Please design the load-carrying floor of a toy hand cart for children of four to six. We need 20,000 a year.

Datum: centre of the top face, x across, y to the rear.
- Four wheel brackets lie on top at x ±30, y ±45. Each is held by an M4 screw from below, with a head 8 mm across and 3.1 mm high. Their lips hang at x ±37.5.
- Axle parts pass beneath the screw heads, from 6.9 mm below the top face.
- The handle's foot plugs in at y 60 with five studs, 3.4 mm long, at x 0, ±15 and ±30. They grip 4.4 mm holes.
- The handle's legs swing just outside x ±37.5.

The rest of the kit builds on a 15 mm grid of 4.4 mm holes. A child may lean on the middle with 60 N. Both faces may end up on top in other builds.

The handle row at y 60 and the 15 mm grid suggest 5 x 9 places, so the plate is 74.8 x 134.4 mm. That leaves 0.1 mm to the bracket lips on each side.

Thickness is boxed in. The studs need 3.4 mm to stay hidden, and the screw heads leave at most 3.8 mm. I take 3.5 mm.

The plate is injection moulded in ABS and parted in its middle plane, with 1 degree of draft both ways, so the two faces are alike. Honeycomb pockets 0.5 mm deep take out material. Raised rings round the grid holes give screw heads a full-height seat.

With 60 N in the middle of the 90 mm between screws, the moment is 1350 N mm. The middle row keeps 50.4 mm between holes, and 2.5 mm of thickness there gives 26 MPa, against a yield near 40. 

There are also 32 holes at half-pitch places and a 6.8 mm centre hole.

CAD program (CadQuery, mm):

```python
"""Deck. The origin is the middle of the plate, 1.75 mm below the brief's datum on the top face."""

import cadquery as cq

PITCH = 15
GAP = 0.2                        # between neighbouring pieces on the grid
UNIT = PITCH - GAP
PLATE = 3.5
HOLE_D = 4.4                     # grips a stud and passes an ISO 7045 M4 screw
CENTRE_HOLE_D = 6.8              # left free in this model
LEAD_IN = 0.3
EDGE_R = 0.5
CORNER_R = 1
DRAFT = 1
COLUMNS, ROWS = 5, 9
END_GAP = 0.6                    # the plate is shorter than its nine grid places by this
RELIEF = 0.5                     # depth of the honeycomb
RELIEF_DRAFT = 10
RIM = 1.2
RING_D = 7.2
CENTRE_RING_D = 9.2              # round the centre hole
CELL_HALF = UNIT / 2 - RIM
MAIN_CELL = (2.5, 6.2)           # half length at its sides and at its points
BETWEEN_CELL = (0.7, 4.4)
CELL_R = 1

top = cq.Workplane("XY", origin=(0, 0, PLATE / 2))


def cell(side, point):
    """A six-sided pocket of the honeycomb."""
    outline = (
        cq.Sketch()
        .polygon([
            (CELL_HALF, -side), (CELL_HALF, side), (0, point),
            (-CELL_HALF, side), (-CELL_HALF, -side), (0, -point), (CELL_HALF, -side),
        ])
        .vertices()
        .fillet(CELL_R)
    )
    pocket = cq.Workplane("XY", origin=(0, 0, PLATE / 2)).placeSketch(outline)
    return pocket.extrude(-RELIEF, taper=RELIEF_DRAFT).val()


width, length = COLUMNS * PITCH - GAP, ROWS * PITCH - END_GAP
ringed = [
    ((i - (COLUMNS - 1) / 2) * PITCH, (j - (ROWS - 1) / 2) * PITCH)
    for i in range(COLUMNS)
    for j in range(ROWS)
    if (2 * i, 2 * j) != (COLUMNS - 1, ROWS - 1)
]
floor = cq.Workplane("XY", origin=(0, 0, PLATE / 2 - RELIEF))
main_cell, between_cell = cell(*MAIN_CELL), cell(*BETWEEN_CELL)

# the honeycomb, with the cells between kept inside the rim
main_cells = (
    cq.Workplane("XY")
    .rarray(PITCH, PITCH, COLUMNS, ROWS)
    .eachpoint(lambda loc: main_cell.moved(loc))
)
between_cells = (
    cq.Workplane("XY")
    .rarray(PITCH, PITCH, COLUMNS + 1, ROWS + 1)
    .eachpoint(lambda loc: between_cell.moved(loc))
)
between_cells = (
    cq.Workplane("XY", origin=(0, 0, PLATE / 2))
    .rect(width - 2 * RIM, ROWS * PITCH - GAP - 2 * RIM)
    .extrude(-RELIEF, taper=RELIEF_DRAFT)
    .intersect(between_cells)
)

# upper half of the plate
plate = (
    cq.Workplane("XY")
    .placeSketch(cq.Sketch().rect(width, length).vertices().fillet(CORNER_R))
    .extrude(PLATE / 2, taper=DRAFT)
    .faces(">Z")
    .edges()
    .fillet(EDGE_R)
    .cut(main_cells)
    .cut(between_cells)
)

# rings round the holes
plate = (
    plate.copyWorkplane(floor)
    .pushPoints(ringed)
    .circle(RING_D / 2)
    .extrude(RELIEF, taper=RELIEF_DRAFT)
    .pushPoints([(0, 0)])
    .circle(CENTRE_RING_D / 2)
    .extrude(RELIEF, taper=RELIEF_DRAFT)
)

# holes
plate = (
    plate.copyWorkplane(top)
    .pushPoints(ringed)
    .cskHole(HOLE_D, HOLE_D + LEAD_IN, 60)
    .rarray(PITCH, PITCH, COLUMNS - 1, ROWS - 1)
    .hole(HOLE_D)
    .pushPoints([(0, 0)])
    .hole(CENTRE_HOLE_D)
)

result = plate.mirror("XY", union=True)
```
